This plate closes a toy's left boot and is what the toy dances on. The boot has to slide sideways without tipping, at a floor friction of up to 0.5, while the leg pushes at the ankle, 25 mm up.

Origin: on the floor under the ankle; x outward (the toy's left), y forward, z up.
- The boot's lower edge is at z = 2.1. It reaches 28.8 mm outward, 16.6 mm inward, 37.4 mm forward and 22.1 mm back, and its wall is 1.8 mm thick. The heel, from about 12 mm behind the ankle, is stepped in by 0.45 mm, which leaves 1.35 mm of wall there.
- Two bosses, 4.7 mm across, end at z = 4.3, at (9, 26) and (11, -13.4). They take 2.3 × 8 tapping screws with heads 4.4 mm across and 1.9 mm high.

The toy must also stand on a slope of 10 degrees. Take its centre of mass 85 mm up and at most 3 mm behind the ankle. A child may pull at the sole with 90 N. 100,000 a year.

At a friction of 0.5 the floor's reaction shifts by 0.5 × 25 = 12.5 mm, so the contact has to reach further than that on both sides. A flat plate would touch wherever it warps. I mould five pads instead, 0.6 mm proud and flat over 4 mm, close to the rim. They reach 13.4 mm inward beside the ankle, and about 20 mm outward.

The heel pad is set by the slope. Ten degrees move the centre of mass by 15 mm, plus 3 mm makes 18; the pad's flat ends 19 mm back. That is little margin, and needs a test.

The plate is ABS, injection moulded, 1.5 mm thick, and lies 0.2 mm inside the boot's outline, except at the heel: it doesn't follow the step there, and stands out about 0.3 mm. A raised rim, 1.2 mm high, locates it inside the boot's wall.

The screws sit in cups that rise to the bosses, so their heads stay 1 mm off the floor. Under each head are 1.4 mm; 45 N shears that with 45 / (π × 4.4 × 1.4) = 2.3 MPa.

The model, in build123d:

```python
"""Left sole. It is drawn with x outward and mirrored at the end, so in the finished solid outward is -x."""

import math
from functools import cache
from build123d import *

WALL = 1.7  # shells
THIN = 1.4  # inner walls and ribs
DRAFT = 0.7  # degrees
PLAY = 0.2  # from the boot's plan to the plate's edge
LEAD_IN = 0.3
TONGUE_H = 1.2
CLEAR_D = 2.6
WELL_D = 4.7
BOOT_PLAN = [(1.5, -22.6), (12, -20.2), (20.2, -11.4), (25, 1), (28.8, 14), (28, 27), (21, 35.4), (10, 37.4), (-4, 34.6), (-13.2, 25.6), (-16.4, 11.5), (-16.6, -2),
             (-15.4, -13), (-9, -20.4)]
BOOT_CREST = (7, 17)
SOLE_Z = (0.6, 2.1)  # underside of the sole, and its seam
SOLE_SCREWS, SOLE_CUP = [(9, 26), (11, -13.4)], 4.3
GLIDES, GLIDE_D = [(-11.8, -11), (2, -17.3), (17, -7), (22, 22), (-10.6, 21)], 6


def outline(*corners):
    """A closed sketch through corners (x, y); a third number rounds that corner."""
    with BuildSketch() as sketch:
        Polygon(*[c[:2] for c in corners], align=None)
        for c in corners:
            if len(c) > 2:
                fillet(sketch.vertices().sort_by_distance((*c[:2], 0))[0], c[2])
    return sketch.sketch


def pad(sketch, z0, z1, taper=DRAFT, mode=Mode.ADD, on=Plane.XY):
    """Extrudes a sketch from z0 to z1 of a plane; its sides lean in by taper on the way."""
    way = math.copysign(1, z1 - z0)
    solids = extrude(sketch, amount=abs(z1 - z0), dir=(0, 0, way), mode=Mode.PRIVATE).solids()
    if taper:
        solids = [s.draft([f for f in s.faces() if f.bounding_box().size.Z > abs(z1 - z0) / 2], Plane((0, 0, 0), z_dir=(0, 0, way)), taper) for s in solids]
    add([on.offset(z0).location * s for s in solids], mode=mode)


def turned(profile, *places, mode=Mode.ADD, on=Plane.XY):
    """Revolves corners (radius, z) about the normal of a plane, at each place."""
    solid = revolve(Plane.XZ * outline(*profile), Axis.Z, mode=Mode.PRIVATE)
    add([on.location * Pos(*p) * solid for p in places or [(0, 0)]], mode=mode)


def lean(height, angle=DRAFT):
    return abs(height) * math.tan(math.radians(angle))


def post(d, tip, root, *places, mode=Mode.ADD, on=Plane.XY):
    """A round post, d across at its tip and drafted toward its root."""
    turned([(0, tip), (d / 2, tip), (d / 2 + lean(root - tip), root), (0, root)], *places, mode=mode, on=on)


def hole(d, mouth, floor, *places, lead_in=LEAD_IN, taper=0.0):
    """A pin hole with a chamfered mouth."""
    way = math.copysign(1, floor - mouth)
    rim = [(d / 2 + lead_in, mouth), (d / 2, mouth + way * lead_in)] if lead_in else [(d / 2, mouth)]
    turned([(0, mouth), *rim, (d / 2 - lean(floor - mouth, taper), floor), (0, floor)], *places, mode=Mode.SUBTRACT)


def ring(points):
    """A smooth closed section through points."""
    return Wire([Edge.make_spline(points, periodic=True, parameters=list(range(len(points) + 1)))])


def boot_section(z, size=1.0, inset=0.0):
    """The boot's plan, shrunk toward its crest."""
    points = []
    for x, y in BOOT_PLAN:
        k = size * (1 - inset / math.dist((x, y), BOOT_CREST))
        points.append((BOOT_CREST[0] + (x - BOOT_CREST[0]) * k, BOOT_CREST[1] + (y - BOOT_CREST[1]) * k, z))
    return ring(points)


@cache
def sole():
    under, seam = SOLE_Z
    with BuildPart() as plate:
        pad(Face(boot_section(0, inset=PLAY)), under, seam, 0)
        pad(Face(boot_section(0, inset=WALL + 0.4), [boot_section(0, inset=WALL + 1.9)]), seam, seam + TONGUE_H, 0)
        post(WELL_D + 2 * 1.2, SOLE_CUP, seam, *SOLE_SCREWS)
        turned([(0, 0), (GLIDE_D / 2 - under, 0, 1), (GLIDE_D / 2, under), (0, under)], *GLIDES)
        hole(WELL_D, under, SOLE_CUP - THIN, *SOLE_SCREWS)
        hole(CLEAR_D, under, SOLE_CUP, *SOLE_SCREWS, lead_in=0)
    return plate.part


with BuildPart() as left:
    add(mirror(sole(), Plane.YZ, mode=Mode.PRIVATE))

result = left.part
```
